An alumina plate, 52 x 40 x 0.38 mm, insulates a live circuit from an earthed metal base. Its underside cannot be soldered, so it needs a metal layer there.

- Covers the underside under the main heat sources, which lie within 40 x 24 mm about the middle.
- At least 0.8 mm of ceramic stays bare on every side; the circuit above stands up to 1200 V from earth, under insulating gel.
- The other face of the ceramic carries 0.3 mm copper over most of its area. The plate must stay flat when it cools from about 1065 °C.
- The solder below is cut to match this piece.
- 200,000 a year.

The ceramic has 0.3 mm copper on top. Copper shrinks more than alumina, so a bare or thinly covered underside would let the plate curl as it cools. The same 0.3 mm below balances most of that pull.

The piece is a plain rectangle, 50 x 38 mm. It leaves 1 mm of bare ceramic all round and gives the heat the widest way down into the solder. Corners have a 0.4 mm radius, which suits the blanking die and avoids a sharp point in the electric field.

Oxygen-free copper conducts well and is soft enough to yield with the ceramic. It is blanked from foil and left bare, since plating would come between the copper and its bond.

CAD program (build123d, mm):

```python
"""Back copper."""

from build123d import *

SUBSTRATE_W = 52
SUBSTRATE_L = 40
COPPER_T = 0.3
BARE_RIM = 1
TRACK_R = 0.4
COPPER_X, COPPER_Y = SUBSTRATE_W / 2 - BARE_RIM, SUBSTRATE_L / 2 - BARE_RIM


def oblong(width, length):
    return [(-width / 2, -length / 2), (width / 2, -length / 2), (width / 2, length / 2), (-width / 2, length / 2)]


BACK_COPPER = oblong(2 * COPPER_X, 2 * COPPER_Y)
corners = BACK_COPPER
thickness = COPPER_T
radius = TRACK_R

with BuildPart() as flat:
    with BuildSketch() as plan:
        Polygon(*corners, align=None)
        fillet(plan.vertices(), radius)
    extrude(amount=thickness, dir=(0, 0, 1))

result = flat.part
```
